- Driven rotor of an oil-flooded screw compressor. It turns at 2,500 rpm while its mate turns at 3,000.
- Mate: five right-hand lobes, twisted 300° over the length, 67.44 mm tip radius, pitch radius 45 mm, 99 mm away. Lobe tips are rounded 22.44 mm on the leading side and 3 mm on the trailing side. Flank gap 0.08 mm.
- Chamber: 114 mm bore, z 0 to 190. Gaps: 0.06 mm radial, 0.2 at z 0, 0.05 at z 190.
- Suction bearing: 30 x 62 x 20, z -45 to -25.
- Discharge bearings, 30 mm bore: a roller bearing 27 wide and two thrust bearings 19 wide, ending at z 290 under an M30 x 1.5 nut 7 wide. A 1 mm shim lies before them.
- Neck bore beyond z 190: 38 mm, 0.15 mm clearance, oil fed at z 203.
- Side load: estimated 0.35 MPa x 114 x 190 = 7.6 kN, to be tested.
- 200 a year.

Five lobes at 3,000 rpm against 2,500 call for six flutes. They twist the other way, through 300 x 5/6 = 250°. The mate's tip arcs generate the flute flanks, offset by the 0.08 mm gap, so the pair seals along the whole flank.

Shaft and flutes are one piece of 42CrMo4. It is turned, its flutes are milled, and it is ground. Centre holes in both ends locate it throughout, which keeps flutes and journals on one axis. Reliefs beside both shoulders and the thread let wheel and tool run out. Without the one at the discharge shoulder, the wheel would leave a radius of a few tenths of a millimetre in the corner, and the shim couldn't sit flat. This relief is 2.5 mm wide and 29.4 mm across, from z 224 to 226.5. The stress in it is 6,250 x 14.5 / 2,495 = 36 MPa, less than in the oil groove.

The discharge neck is 37.85 mm thick. A groove 6 mm wide spreads oil round it, as a seal against the gas. This groove, 34 mm across, is the weak place. With the whole side load at the discharge end, that bearing takes 7,600 x 225 / 273.5 = 6,250 N. The stress is 6,250 x 38.5 / 3,860 = 62 MPa, low for this steel.

The shoulder stops 1 mm short of the bearings. The shim there sets the 0.05 mm end gap.

The model, in CadQuery:

```python
"""Female rotor."""

import math
import cadquery as cq

JOURNAL_PRESS = 0.017
CENTRES, MALE_R, FEMALE_R, ROTOR_L = 99, 67.5, 57, 190  # the radii are those of the bores
MALE_LOBES, FEMALE_LOBES, WRAP = 5, 6, 300
MESH_GAP, TIP_GAP, SUCTION_GAP, DISCHARGE_GAP, NECK_GAP = 0.08, 0.06, 0.2, 0.05, 0.15
LOBE_RATIO = MALE_LOBES / FEMALE_LOBES
MALE_PITCH_R, FEMALE_PITCH_R = (CENTRES * n / (MALE_LOBES + FEMALE_LOBES) for n in (MALE_LOBES, FEMALE_LOBES))
LEADING_R, TRAILING_R = MALE_R - TIP_GAP - MALE_PITCH_R, 3  # the two arcs that meet at a lobe's tip
CREST_R = FEMALE_R - TIP_GAP - FEMALE_PITCH_R  # on both edges of a female tooth
BEARING_END = 131
NECK_FEED_Y = 13
NECK_GROOVE = (6, 2)
BEARING_BORE = 30
NU2206_WIDTH, NU2306_WIDTH, B7306_WIDTH = 20, 27, 19
FEMALE_ROWS = 2
FEMALE_CLAMP_WIDTH = 31  # of a loose ring between the thrust bearings and the housing's end cover, ground at assembly to nip their outer rings by 0.03
KM6_BORE, KM6_WIDTH = 30, 7
FEMALE_SHIM_WIDTH = 1
FEMALE_NECK = 38
NECK_L = 25
THREAD_RELIEF = (3, 2.3)
GRINDING_RELIEF = (2.5, 0.6)
CENTRE_HOLE = (4, 8.5)

FEMALE_NUT_Z = ROTOR_L + BEARING_END - FEMALE_CLAMP_WIDTH
FEMALE_STACK = NU2306_WIDTH + FEMALE_ROWS * B7306_WIDTH
FEMALE_END = -NECK_L - NU2206_WIDTH - 1


def compass(angle):
    """A unit vector in the plane of the section, as a complex number: to multiply by it is to turn by the angle."""
    return complex(math.cos(math.radians(angle)), math.sin(math.radians(angle)))


def rotor_steps():
    """(diameter, end) from the suction journal on: reliefs beside both shoulders and the thread, an oil groove round the discharge neck, a thread for the nut."""
    (wide, under), (groove, deep) = GRINDING_RELIEF, NECK_GROOVE
    feed, shoulder = ROTOR_L + NECK_FEED_Y, FEMALE_NUT_Z - FEMALE_STACK - FEMALE_SHIM_WIDTH
    return [
        (BEARING_BORE + JOURNAL_PRESS, -NECK_L - wide),
        (BEARING_BORE - under, -NECK_L),
        (FEMALE_NECK - NECK_GAP, feed - groove / 2),
        (FEMALE_NECK - 2 * deep, feed + groove / 2),
        (FEMALE_NECK - NECK_GAP, shoulder),
        (BEARING_BORE - under, shoulder + wide),  # lets the shim sit flat
        (BEARING_BORE + JOURNAL_PRESS, FEMALE_NUT_Z - THREAD_RELIEF[0]),
        (KM6_BORE - THREAD_RELIEF[1], FEMALE_NUT_Z),
        (KM6_BORE, FEMALE_NUT_Z + KM6_WIDTH + 3),
    ]


def turned(points):
    """A profile of (radius, z), revolved about z."""
    return cq.Workplane("XZ").polyline(points).close().revolve(360, (0, 0, 0), (0, 1, 0))


def stepped(start, steps, lead=1):
    """A shaft of (diameter, end) steps, chamfered at both ends."""
    line = []
    for d, end in steps:
        line += [(d / 2, start), (d / 2, end)]
        start = end
    (r0, z0), (r1, z1) = line[0], line[-1]
    return turned([(0, z0), (r0 - lead, z0), (r0, z0 + lead), *line[1:-1], (r1, z1 - lead), (r1 - lead, z1), (0, z1)])


def flank(tip_r, steps=12):
    """One side of the flute that a male lobe fills, from its root: the points of its curves in turn.
    The arc at the lobe's tip generates the flute's flank, and an arc rounds the female's crest."""
    centre, both = MALE_R - TIP_GAP - tip_r, tip_r + CREST_R + MESH_GAP
    reach = (math.sqrt((LOBE_RATIO * both) ** 2 + 4 * (1 + LOBE_RATIO) * (centre**2 - MALE_PITCH_R**2)) - LOBE_RATIO * both) / (2 + 2 * LOBE_RATIO)
    female_turn = 2 * math.degrees(math.asin((reach + both) / (2 * FEMALE_PITCH_R)))  # where tip and crest meet
    meeting = MALE_PITCH_R + compass(90 - female_turn / 2) * reach
    male_turn = math.degrees(math.atan2(meeting.imag, meeting.real))
    foot = female_turn / LOBE_RATIO - male_turn
    flute, crest = [], []
    for share in (k / steps for k in range(steps + 1)):
        normal = share * (90 - female_turn / 2 - male_turn)
        turn = math.degrees(math.asin(centre * compass(normal).imag / MALE_PITCH_R)) - normal
        tip = centre + compass(normal) * (tip_r + MESH_GAP)
        flute.append((tip * compass(turn) - CENTRES) * compass(turn * LOBE_RATIO))
        crest.append((compass(180 + (1 - share) * (90 + female_turn / 2)) * CREST_R - FEMALE_PITCH_R) * compass(-foot * LOBE_RATIO))
    return [flute, crest]


def rotor_section():
    """The asymmetric profile: a round leading flank, a steep trailing one, and a land to the next."""
    trailing, leading = flank(TRAILING_R), [[p.conjugate() for p in curve] for curve in flank(LEADING_R)]
    root, land = trailing[0][0], trailing[-1][-1]
    section = cq.Workplane("XY", origin=(0, 0, SUCTION_GAP)).moveTo(root.real, root.imag)
    for k in range(FEMALE_LOBES):
        here, there = (compass(-360 * n / FEMALE_LOBES) for n in (k, k + 1))
        for curve in trailing:
            points = [p * here for p in curve[1:]]
            section = section.spline([(p.real, p.imag) for p in points], includeCurrent=True)
        end = leading[-1][-1] * there
        middle = land * here + end
        middle *= abs(land) / abs(middle)
        section = section.threePointArc((middle.real, middle.imag), (end.real, end.imag))
        for curve in reversed(leading):
            points = [p * there for p in reversed(curve[:-1])]
            section = section.spline([(p.real, p.imag) for p in points], includeCurrent=True)
    return section.close()


def centre_hole(end, inward):
    """A centre hole in the shaft's end at that z; inward is the sign of z into the shaft."""
    pilot, mouth = CENTRE_HOLE
    cone = (mouth - pilot) / 2 / math.tan(math.radians(30))
    points = [(0, 0), (mouth / 2, 0), (pilot / 2, cone), (pilot / 2, cone + pilot), (0, cone + 1.3 * pilot)]
    return turned([(r, end + inward * depth) for r, depth in points])


steps = rotor_steps()
shaft = (
    stepped(FEMALE_END, steps)
    .cut(centre_hole(FEMALE_END, 1))
    .cut(centre_hole(steps[-1][1], -1))
)

# A rotor's section, twisted along z.
lobes = rotor_section().twistExtrude(ROTOR_L - SUCTION_GAP - DISCHARGE_GAP, -WRAP * LOBE_RATIO)

result = shaft.union(lobes)
```
